Four of these stand on the base of a pallet shuttle. Each carries a camshaft in a 62 x 16 mm bearing and guides a vertical 25 mm post of the lifting strip, which moves 35 mm in two bushes, 28 mm outside and 20 mm long. From the shaft's axis, the post is 49 mm outward, the base 56 mm below and the strip's beam 62 mm above. A 115 mm round reducer lies on the inner side, its axis 97 mm away and 3 mm up. In the base, 9 mm holes lie at -40/9 and 15/-9 mm (outward/along the shaft), and 8 mm pins, 10 mm proud, at -40/-9 and 15/9. The post pushes sideways with 1.6 kN, the bearing with up to 7 kN. One of the four also holds a 16 mm stop pin, 46 mm above the shaft; in a stall it takes 13 kN sideways and 8 kN upward, and the bearing nearly as much the other way. 600 a year.

Shaft and post must stay parallel to their neighbours, so one piece holds both, with all its bores made in it. At 600 a year it is milled from 40 mm aluminium plate.

The bushes sit at the two ends of an 86 mm bore, 66 mm between their middles, which keeps the post from tilting. This nose also reaches below the shaft's axis and braces the bearing seat: 9 mm of metal remain between the seat and the rounded corner under the nose. That is where the stall's couple of 600 N m passes down to the foot.

The inner side stands 38 mm from the shaft and clears the reducer by about 2 mm. Below the reducer's belly the foot reaches out to 56 mm, which gives the two M8 screws 55 mm of spread. The pins locate it. Every pedestal has the stop pin's hole, so all four are alike. The top stays 2 mm under the lowered beam.

The model, in FreeCAD:

```python
"""Pedestal. X runs outward from the shaft's axis, Y up, with the base's top at 24 and the shaft's axis at 80, and Z along the shaft from the middle of the plate."""

import FreeCAD as App
import Part
from FreeCAD import Vector

DECK = 165
FLOOR, BASE_T, FOOT_TAP = 24, 10, 18
B6206 = (30, 62, 16)
SEAT_PRESS = 0.02
WIDE_LIP_D = 54
DOWEL_SLIP = 8.04  # a dowel is pressed into one piece, and slides into an oversize reamed hole in the other
STRIP_T = 4
STRIP_TOP = DECK + 1
BEAM_T = 20
BEAM_TOP = STRIP_TOP - STRIP_T
BEAM_LOW = BEAM_TOP - BEAM_T
LIFT_Z = 80
UNDER_BEAM = BEAM_LOW - 2
BUSH = (25, 28, 20)
STRIP_POST = (49, 165)
PEDESTAL_T, PEDESTAL_SCREWS, PEDESTAL_PINS = 40, [(-40, 9), (15, -9)], [(-40, -9), (15, 9)]
STOP_PIN, STOP_PIN_R, STOP_PIN_PRESS = (16, 55), 46, 0.04  # ISO 8734
PITCH = {3: 0.5, 4: 0.7, 5: 0.8, 6: 1, 8: 1.25, 10: 1.5, 12: 1.5, 16: 1.5}
LEAD_IN = 0.5
DOWN = Vector(0, 0, -1)
AHEAD = Vector(0, 1, 0)
BACK = Vector(0, -1, 0)


class Holes:
    """A pattern of like holes. kind: tap, ream, bore or seat; d is the screw's size where one goes in."""

    def __init__(self, kind, d, at, way, depth, through=True):
        self.kind = kind
        self.d = d
        self.at = at
        self.way = way
        self.depth = depth
        self.through = through


def drill(shape, table):
    """Cuts a table of holes into a shape."""
    for h in table.values():
        r = h.d / 2
        for p in h.at:
            mouth = Vector(*p)
            shape = shape.cut(Part.makeCylinder(r, h.depth, mouth, h.way))
            if h.kind == "tap" and not h.through:
                shape = shape.cut(Part.makeCylinder(r - PITCH[h.d] / 2, h.depth + 2 * PITCH[h.d], mouth, h.way))
            if h.kind == "ream" and not h.through:
                shape = shape.cut(Part.makeCylinder(r - 0.1, h.depth + 1, mouth, h.way))
            if h.kind in ("seat", "ream"):
                shape = shape.cut(Part.makeCone(r + LEAD_IN, r, LEAD_IN, mouth, h.way))
    return shape


def round_corners(shape, corners, r):
    """Rounds the upright edges of a plate that lie at these points."""
    edges = [e for e in shape.Edges
             if e.BoundBox.ZLength > 1
             and any(abs(e.CenterOfMass.x - x) < 0.01 and abs(e.CenterOfMass.y - y) < 0.01 for x, y in corners)]
    return shape.makeFillet(r, edges)


PEDESTAL_BUSH_LOW, PEDESTAL_R = 54, 8.5  # the nose reaches down beside the bearing seat and braces it
PEDESTAL_SEAT = PEDESTAL_T / 2 - B6206[2] - 1
PEDESTAL_BACK = [(-22, UNDER_BEAM), (-38, 110), (-38, 62), (-56, 38), (-56, FLOOR)]  # it clears the lift reducer
PEDESTAL_HOLES = {
    "lip": Holes("bore", WIDE_LIP_D, [(0, LIFT_Z, PEDESTAL_SEAT)], DOWN, PEDESTAL_SEAT + PEDESTAL_T / 2),
    "bearing": Holes("seat", B6206[1] - SEAT_PRESS, [(0, LIFT_Z, PEDESTAL_T / 2)], DOWN, PEDESTAL_T / 2 - PEDESTAL_SEAT, False),
    "stop pin": Holes("seat", STOP_PIN[0] - STOP_PIN_PRESS, [(0, LIFT_Z + STOP_PIN_R, PEDESTAL_T / 2)], DOWN, PEDESTAL_T),
    "bushes": Holes("seat", BUSH[1], [(STRIP_POST[0], UNDER_BEAM, 0)], BACK, UNDER_BEAM - PEDESTAL_BUSH_LOW),
    "feet": Holes("tap", 8, [(x, FLOOR, z) for x, z in PEDESTAL_SCREWS], AHEAD, FOOT_TAP, False),
    "dowels": Holes("ream", DOWEL_SLIP, [(x, FLOOR, z) for x, z in PEDESTAL_PINS], AHEAD, BASE_T + 1, False)}


heel, nose = STRIP_POST[0] - BUSH[1] / 2 - PEDESTAL_R - 1, STRIP_POST[0] + PEDESTAL_T / 2
outline = [(heel, FLOOR), (heel, PEDESTAL_BUSH_LOW), (nose, PEDESTAL_BUSH_LOW), (nose, UNDER_BEAM), *PEDESTAL_BACK]
wire = Part.makePolygon([Vector(x, y, -PEDESTAL_T / 2) for x, y in outline + outline[:1]])

pedestal = Part.Face(wire).extrude(Vector(0, 0, PEDESTAL_T))
pedestal = round_corners(pedestal, [(heel, PEDESTAL_BUSH_LOW), PEDESTAL_BACK[2]], PEDESTAL_R)
pedestal = drill(pedestal, PEDESTAL_HOLES)

result = pedestal
Part.show(result)
```
